Design the front bumper of a floor robot: it must feel a touch anywhere across the nose and pass hard knocks to the frame. Heights are from the floor, x from the centre line, and "ahead" from the frame's stop plane.

It rides on two 6 mm shoulder screws at x ±72, height 43; their shoulders end 17 ahead, with 9.5 of M5 thread beyond. Springs of 10 mm diameter sit round them. Travel is 5. Stop faces lie on the guides (±72, height 36 to 66) and on a bracket (to x ±94, height 76 to 102). Switch plungers at (±44, 87) reach 30.2 ahead, act at 1 mm and bottom at 7. The frame's nose plate, height 66 to 70, reaches 16 ahead out to x ±88; from x ±104 to ±179 its edge lies 17 behind the stop plane, then rounds away. On the right the side brush's motor stands on it, 18 behind, 130 to 177 from the centre line.

It carries lamps with 41 × 31 mouths at (±117, 77), drop sensors behind 25 mm square panes at (±161, 77), and a window for a range sensor at (0, 87). A trim ledge is glued on at height 108. Fixed skirts start at x ±192.5. Worst knock: 1 kN, perhaps on one corner. 4,000 a year.

Pockets, bosses and a bowed face in one piece call for moulding, and 4,000 a year pays for the tool. PC-ABS takes knocks without splintering. The wall is 3 mm.

Obstacles should push in line with the pins, so a lip stands 5 mm proud between heights 32 and about 50, around the pins' 43. The shell is 382 wide, leaving 1.5 to each skirt.

Each pin screws into a threaded insert in a 12 mm boss, which also seats the spring. The inside of the face lies about 0.9 mm ahead of the plungers, so a switch acts after some 2 mm of travel.

Four posts end 5 mm ahead of the stop plane, two facing the guides and two the bracket. They stop the bumper before the switches bottom. They are cored to 5 mm against sink marks, right up to the 3 mm wall: 23 deep in the lower two and 21 in the upper. Cores only 20 deep would leave 6 mm of plastic behind the face in the lower two, which would sink. If one post takes the whole 1 kN, its 37 mm² sees 27 MPa.

A knock on a corner misses the posts. The bumper then pivots on the far pin's head, and by the time a near post had gone back 5 mm, the drop sensor's pocket would have gone 8. Without a stop of its own it would strike the nose plate after 7, and on the right the drop sensor would hit the brush motor after 5.5. Nor could the posts serve here: the lever would put 1.6 kN on one, or 43 MPa, and the 3 mm shell can't carry 1 kN some 95 mm sideways to it. So each drop sensor's pocket has a 2 mm stainless steel pad glued to its back, at x ±175 to ±182 and height 64 to 72, where two moulded ledges place it. Only some 4 × 4 mm of it meets the plate's edge before that rounds away, so 1 kN presses there with about 60 MPa. That would crush PC-ABS, but the steel spreads it over 56 mm² of the pocket, at 18 MPa. A knock presses the pad on, so the glue only has to keep it there. Like the inserts, the pads are pieces of their own, two to a bumper; the program draws the moulding with their ledges. The pad lands on the plate's edge after 5 mm, with the sensor still about 0.8 clear; the bumper is then 2.3 back at the near switch, which has acted.

Lamps and drop sensors sit in drafted pockets, and the window in a 50 × 36 recess.

The part in build123d (millimetres):

```python
"""Bumper. z is the height from the floor. The nose points toward -y, and the frame's stop plane is y = -229."""

import math
from build123d import *

SKIRT = (-265, 520, 150, 55, 3000, 97, 108, 260, 233)
WALL = 3
LIP_PROUD = 5
LIP_Z = 32
LIP_TOP = 51
BUMPER_TOP = 108
BUMPER_HALF = 191
LAMP_X = 117
LAMP_Z = 77
LAMP_FLOOR = -238
SCOOP_FLOOR, DROP_X = ((140, -248), (200, -204)), 161  # the corner sensors' pockets
PAD_LEDGES = [(174, 175, 66, 72), (177, 182, 63, 64)]  # x, x, z, z: they place the 2 mm steel pads, x 175 to 182 and z 64 to 72, that stop the corners
BUMPER_WEB = -229
BUMPER_PIN_X = 72
BUMPER_PIN_Z = 43
BUMPER_BOSS_Y = -246
BUMPER_TRAVEL = 5
BUMPER_POSTS = [(s * x, z) for s in (-1, 1) for x, z in ((BUMPER_PIN_X, 56), (85, 80.5))]
BUMPER_BORE, POST_BORE = 16, 24  # depths of the cored holes; the wall closes those of the posts sooner
PLANES = {"z": Plane.XY, "x": Plane.YZ, "y": Plane.XZ}
tan = lambda degrees: math.tan(math.radians(degrees))
polar = lambda r, degrees: (r * math.cos(math.radians(degrees)), r * math.sin(math.radians(degrees)))


def level(at, axis="z"):
    return PLANES[axis].offset(-at if axis == "y" else at)


def outline(points):
    """A closed sketch through corners (u, v) or (u, v, radius)."""
    marks = []
    for before, here, after in zip([points[-1], *points], points, [*points[1:], points[0]]):
        p, r = Vector(*here[:2]), here[2] if len(here) > 2 else 0
        a, b = (Vector(*before[:2]) - p).normalized(), (Vector(*after[:2]) - p).normalized()
        half = math.radians(a.get_angle(b)) / 2
        marks.append([p + a * (r / math.tan(half)), p + (a + b).normalized() * (r / math.sin(half) - r), p + b * (r / math.tan(half))] if r else [p])
    edges = []
    for here, after in zip(marks, [*marks[1:], marks[0]]):
        if len(here) == 3:
            edges.append(Edge.make_three_point_arc(*here))
        if (after[0] - here[-1]).length > 1e-6:
            edges.append(Edge.make_line(here[-1], after[0]))
    return Wire(edges)


def oblong(u0, u1, v0, v1, r=0):
    return [(u0, v0, r), (u1, v0, r), (u1, v1, r), (u0, v1, r)]


def prism(sketch, start, end, axis="z"):
    face = Face(sketch if isinstance(sketch, Wire) else outline(sketch))
    return Solid.extrude(level(start, axis) * face, level(end, axis).origin - level(start, axis).origin)


def block(u0, u1, v0, v1, start, end, r=0, draft=0, axis="z"):
    """A pad of these sizes at start, which narrows toward end by its draft."""
    if not draft:
        return prism(oblong(u0, u1, v0, v1, r), start, end, axis)
    d = abs(end - start) * tan(draft)
    far = oblong(u0 + d, u1 - d, v0 + d, v1 - d, max(r - d, 0.3) if r else 0)
    return Solid.make_loft([level(start, axis) * outline(oblong(u0, u1, v0, v1, r)), level(end, axis) * outline(far)], ruled=True)


def rod(u, v, d, start, end, draft=0, axis="z"):
    """A round boss or hole of diameter d at start."""
    a, b = (level(at, axis).from_local_coords((u, v)) for at in (start, end))
    place, length = Plane(a, z_dir=b - a), abs(end - start)
    return Solid.make_cone(d / 2, d / 2 - length * tan(draft), length, place) if draft else Solid.make_cylinder(d / 2, length, place)


def cut(*tools):
    add(list(tools), mode=Mode.SUBTRACT)


def keep(tool):
    add(tool, mode=Mode.INTERSECT)


def holes(points, d, start, end, axis="z"):
    cut(*[rod(p[0], p[1], d, start, end, axis=axis) for p in points])


def plan_arcs(sizes, inset=0):
    """The eight tangent arcs of a plan, anticlockwise from the front bow: centre, radius, from and to in degrees."""
    front, bow, fx, fr, side, rx, rr, stern, rear = sizes
    nose, tail = Vector(0, front + bow), Vector(0, rear - stern)
    f = Vector(fx, nose.Y - math.sqrt((bow - fr) ** 2 - fx ** 2))
    b = Vector(rx, tail.Y + math.sqrt((stern - rr) ** 2 - rx ** 2))
    span, way = (b - f).length, (b - f).normalized()
    along = ((side - fr) ** 2 - (side - rr) ** 2 + span ** 2) / (2 * span)
    s = f + way * along + Vector(-way.Y, way.X) * math.sqrt((side - fr) ** 2 - along ** 2)
    a = [math.degrees(math.atan2(v.Y, v.X)) for v in (f - nose, f - s, b - s, b - tail)]
    left = [(f, fr, a[0], a[1]), (s, side, a[1], a[2]), (b, rr, a[2], a[3])]
    right = [(Vector(-c.X, c.Y), r, 180 - to, 180 - start) for c, r, start, to in reversed(left)]
    return [(c, r - inset, start, to) for c, r, start, to in [(nose, bow, -180 - a[0], a[0]), *left, (tail, stern, a[3], 180 - a[3]), *right]]


def plan(sizes, inset=0, z=0):
    return Wire([Edge.make_three_point_arc(*[c + Vector(*polar(r, t), z) for t in (a, (a + b) / 2, b)]) for c, r, a, b in plan_arcs(sizes, inset)])


def column(sizes, inset, z0, z1):
    return prism(plan(sizes, inset), z0, z1)


def skirt_body(inset, z0=LIP_Z, z1=BUMPER_TOP):
    """Bumper and skirts, with the lip along their lower edge."""
    rows = [(inset - LIP_PROUD, z0), (inset - LIP_PROUD, LIP_TOP - inset / 2), (inset, LIP_TOP + 4 - inset / 2), (inset, z1)]
    return Solid.make_loft([plan(SKIRT, *row) for row in rows], ruled=True)


def bumper_body(inset, z0=LIP_Z, z1=BUMPER_TOP):
    """The bumper's face with the pockets of its lamps and corner sensors."""
    lamp = block(LAMP_X - 21 - inset, LAMP_X + 21 + inset, LAMP_Z - 16 - inset, LAMP_Z + 16 + inset, LAMP_FLOOR + inset, -275, 4 + inset, -1, "y")
    scoop = block(148 - inset, 180 + inset, LAMP_Z - 15 - inset, LAMP_Z + 15 + inset, -222 + inset, -275, 3 + inset, -1, "y")
    scoop &= prism([*[(x, y + 1.2 * inset) for x, y in SCOOP_FLOOR], (200, -280), (140, -280)], 0, 200)
    return skirt_body(inset, z0, z1).cut(lamp, scoop, lamp.mirror(Plane.YZ), scoop.mirror(Plane.YZ))


with BuildPart() as part:
    add(bumper_body(0, LIP_Z - 1))
    cut(bumper_body(WALL, 0, 120))
    keep(block(-BUMPER_HALF, BUMPER_HALF, -300, -190, 0, 200))
    keep(prism([(-280, LIP_Z + 0.5), (-190, LIP_Z - 0.5), (-190, 200), (-280, 200)], -300, 300, "x"))
    for side in (-1, 1):
        add(rod(side * BUMPER_PIN_X, BUMPER_PIN_Z, 12, BUMPER_BOSS_Y, -270, -1, "y") & skirt_body(1))
        holes([(side * BUMPER_PIN_X, BUMPER_PIN_Z)], 6, BUMPER_BOSS_Y, BUMPER_BOSS_Y - 6, "y")
        cut(rod(side * BUMPER_PIN_X, BUMPER_PIN_Z, 5.6, BUMPER_BOSS_Y, BUMPER_BOSS_Y - BUMPER_BORE, 1, "y"))
        cut(block(*sorted(side * (DROP_X + u) for u in (-8.7, 6.9)), LAMP_Z - 9.4, LAMP_Z + 9.4, -240, -222, 1, 0.6, "y"))  # drop sensor
        holes([(side * LAMP_X, LAMP_Z)], 5.2, LAMP_FLOOR - 1, LAMP_FLOOR + 4, "y")
        add([block(*sorted((side * x0, side * x1)), z0, z1, -220.5, -218, draft=1, axis="y") for x0, x1, z0, z1 in PAD_LEDGES])
        frame = block(*sorted((side * 93, side * 183)), LAMP_Z - 18.5, LAMP_Z + 18.5, -280, -200, 6, axis="y")
        cut(frame - column(SKIRT, 0.7, 0, 200))
    for at in BUMPER_POSTS:  # hollow stop posts
        tip = BUMPER_WEB - BUMPER_TRAVEL
        add((rod(*at, 8.5, tip, -270, -0.6, "y") & column(SKIRT, 1, 0, 200)) - rod(*at, 5, tip, tip - POST_BORE, 0.6, "y"))
    cut(block(-25, 25, LAMP_Z - 18, LAMP_Z + 18, -263.5, -270, 5, axis="y"), block(-20, 20, LAMP_Z - 13, LAMP_Z + 15, -255, -270, 3, axis="y"))

result = part.part
```
